- Job: the deck of a toy rover. It carries a frame of four rods and holds a leg sheet beneath.
- Datum: panel centre, z = 0 in the plane of the rods' axes.
- Rods: axes 35.35 mm from the centre on all four sides. Their round heads, 7.2 mm across, lie 23.3 to 29.8 mm from each rod's middle. Rod length varies by ±0.2 mm.
- Balls: 12.7 mm, centred where the rods' axes cross.
- Leg sheet: 1.0 mm thick, top face at z = 0, edges 30.1 mm from the centre. The child pushes it in from below, and it is to be held at the two y sides; its x edges have notches 8 mm long and 1.2 mm deep.
- Legs fold down 83 degrees along lines from (10, 27.5) to (27.1, 19.2), mirrored into all quarters.
- Load: a child's hand, 10 N, on any corner ball. It must not drive the rods off their 8.5 N magnets.
- 30,000 a year.

The panel must hold up the rods, not just fill the gap between them. It is injection moulded in PP, whose give suits the snap, as a tray with 1.2 mm walls round its window and 1 degree of draft.

The edges are hollowed for the heads with 0.3 mm of play. The back lip comes to 1.2 mm from the rods' axes and slopes at 25 degrees under the heads. At a friction of 0.3, 10 N then pushes outward with only about 1.5 N.

A collar round the 30 mm window stops the leg sheet at z = 0. Hooks 1.1 mm below leave it 0.1 mm of play and catch its edge by 0.8 mm. A slot over each hook lets the mould form it.

The rim is bevelled inside over 46 mm, where the legs come out. Each side has two ribs. Those on the x sides bear on the sheet beside the folds; the others keep the panel the same on all sides. The corners are cut 7.5 mm from the balls' centres and clear the balls by 1.15 mm.

CAD program (CadQuery, mm):

```python
"""Square panel, face up, with its corners on the x and y axes: turn it 45 degrees about z to bring its sides to the brief's x and y."""

from math import cos, hypot, radians, tan
import cadquery as cq

BALL_D = 12.7
ROD_L = 58  # from ball to ball
PITCH = ROD_L + BALL_D
HALF = PITCH / 2
DRAFT = 1
FINE_DRAFT = 0.6
HEAD_D = 7.2
PANEL_TOP, PANEL_WALL = {3: 2.4, 4: 2.7}, 1.2  # the face, above the rods' axes
PANEL_EDGE, PANEL_BEVEL = {3: 3.15, 4: 3.1}, (1.2, 0.2)  # the face's edge stands so far from the rod's axis
PANEL_PLAY = {3: 0.15, 4: 0.3}  # round a rod's heads in the hollow edge: enough for rods of 58 +-0.2 and panels of +-0.2
PANEL_BACK, PANEL_LIP = {3: 2.4, 4: 4.1}, {3: 3.15, 4: 1.2}  # the back lip, below and beside the rod's axis
CRADLE_SLOPE = 25  # the square's back lip reaches under the heads, and the deck's frame lies on it
MOUTH_L, MOUTH_AT = 46, -2.4  # the square's rim is bevelled inside, where the legs come out
PANEL_RIM = 5  # from the rod's axis to the inside of the rim
SQUARE_WINDOW = 15
WINDOW_ROUND = 2.5
SQUARE_CORNER = 7.5
ROOM_ROUND, ROOT_ROUND = {3: 0.8, 4: 4}, 0.4  # inside the rim's corners, by the number of sides, and at the roots of walls
SLOT_L, SLOT_W = 6, 1.5
HOOK_L, HOOK_REACH, HOOK_LAND, HOOK_PLAY = 5, 1.05, 0.5, 0.1  # holds a sheet under the window's collar
PROP_L, PROP_W, PROP_GAUGE = 4.5, 0.7, 36  # the square panel's ribs that bear on the legs' roots
LEG_SHEET = 1


def panel_reach(sides):
    """From a panel's middle to the axis of each rod round it."""
    return HALF / tan(radians(180 / sides))


def panel_edges(sides):
    """The turn about z for each side, from -y to that side."""
    return [360 * k / sides + 180 / sides - 180 for k in range(sides)]


def panel_shape(sides, reach, corner=None, radius=0):
    """A regular shape with one corner toward +y; its corners are cut off at `corner` from the middle, or rounded."""
    to_corner = 1 / cos(radians(180 / sides))
    shape = cq.Sketch().regularPolygon(reach * to_corner, sides)
    if corner:
        shape = shape.regularPolygon(corner * to_corner, sides, angle=180 / sides, mode="i")
    if radius:
        shape = shape.vertices().fillet(radius)
    return shape


def flare(height):
    """How far a drafted wall leans out over its height."""
    return height * tan(radians(DRAFT))


sides = 4
window = SQUARE_WINDOW
corner = SQUARE_CORNER

reach, top, back = panel_reach(sides), PANEL_TOP[sides], PANEL_BACK[sides]
blunt, rim, brow = hypot(reach, HALF) - corner, reach - PANEL_RIM, top - PANEL_BEVEL[1]
ceiling = top - PANEL_WALL
outline = panel_shape(sides, reach - PANEL_LIP[sides], blunt)
border = panel_shape(sides, reach - PANEL_EDGE[sides], blunt)
face = panel_shape(sides, reach - PANEL_EDGE[sides] - PANEL_BEVEL[0], blunt - PANEL_BEVEL[0])
room = panel_shape(sides, rim, radius=ROOM_ROUND[sides])
# the collar and the opening are drawn at their wide upper ends
collar = panel_shape(
    sides, window + PANEL_WALL + flare(ceiling), radius=WINDOW_ROUND + PANEL_WALL + flare(ceiling)
)
opening = panel_shape(sides, window + flare(top), radius=WINDOW_ROUND + flare(top))
shelf = -LEG_SHEET - HOOK_PLAY

tray = (
    cq.Workplane("XY", origin=(0, 0, brow))
    .placeSketch(outline)
    .extrude(-(brow + back), taper=FINE_DRAFT)
)
tray = tray.union(
    cq.Workplane("XY", origin=(0, 0, brow))
    .placeSketch(border, face.moved(cq.Location(cq.Vector(0, 0, top - brow))))
    .loft(ruled=True)
)
tray = tray.cut(
    cq.Workplane("XY", origin=(0, 0, -back)).placeSketch(room).extrude(back + ceiling, taper=DRAFT)
)
tray = tray.union(
    cq.Workplane("XY", origin=(0, 0, ceiling)).placeSketch(collar).extrude(-ceiling, taper=DRAFT)
)
tray = tray.edges(
    cq.selectors.BoxSelector((-HALF * 2, -HALF * 2, ceiling - 0.01), (HALF * 2, HALF * 2, ceiling + 0.01))
).fillet(ROOT_ROUND)
tray = tray.cut(
    cq.Workplane("XY", origin=(0, 0, top)).placeSketch(opening).extrude(-top, taper=DRAFT)
)

# one side's features, with that side toward -y
cradle = (
    cq.Location(cq.Vector(-reach, 0, 0))
    * cq.Location(cq.Vector(0, 0, 0), cq.Vector(0, 0, 1), CRADLE_SLOPE)
    * cq.Location(cq.Vector(0, -HEAD_D, 0))
)
hollow = (
    cq.Sketch()
    .push([(-reach, 0)])
    .circle(HEAD_D / 2 + PANEL_PLAY[sides])
    .push([(-reach + PANEL_EDGE[sides] / 2, top / 2)])
    .rect(PANEL_EDGE[sides], top)
    .push([cradle])
    .rect(HEAD_D, HEAD_D, mode="s")
    .clean()
)
heads = cq.Workplane("YZ").placeSketch(hollow).extrude(HALF, both=True)

mouth = (
    cq.Workplane("YZ")
    .polyline([
        (-rim - back - MOUTH_AT, -back),
        (HOOK_REACH - rim, -back),
        (HOOK_REACH - rim, MOUTH_AT + HOOK_REACH),
    ])
    .close()
    .extrude(MOUTH_L / 2, both=True)
)

prop_h = top - PANEL_WALL / 2
prop_y = -rim + (PROP_L - ROOT_ROUND) / 2
props = (
    cq.Workplane("XY", origin=(0, 0, prop_h))
    .pushPoints([(PROP_GAUGE / 2, prop_y), (-PROP_GAUGE / 2, prop_y)])
    .rect(PROP_W + 2 * flare(prop_h), PROP_L + ROOT_ROUND + 2 * flare(prop_h))
    .extrude(-prop_h, taper=DRAFT)
)

hook = (
    cq.Workplane("YZ")
    .polyline([
        (-rim, MOUTH_AT),
        (HOOK_REACH - rim, shelf - HOOK_LAND),
        (HOOK_REACH - rim, shelf),
        (-rim, shelf),
    ])
    .close()
    .extrude(HOOK_L / 2, both=True)
)

slot_h = top + back
slot = (
    cq.Workplane("XY", origin=(0, SLOT_W / 2 - rim, shelf + slot_h))
    .rect(SLOT_L + 2 * flare(slot_h), SLOT_W + 2 * flare(slot_h))
    .extrude(-slot_h, taper=DRAFT)
)

for turn in panel_edges(sides):
    axis = (0, 0, 0), (0, 0, 1)
    tray = (
        tray.cut(heads.rotate(*axis, turn))
        .cut(mouth.rotate(*axis, turn))
        .union(props.rotate(*axis, turn))
        .union(hook.rotate(*axis, turn))
        .cut(slot.rotate(*axis, turn))
    )

result = tray
```
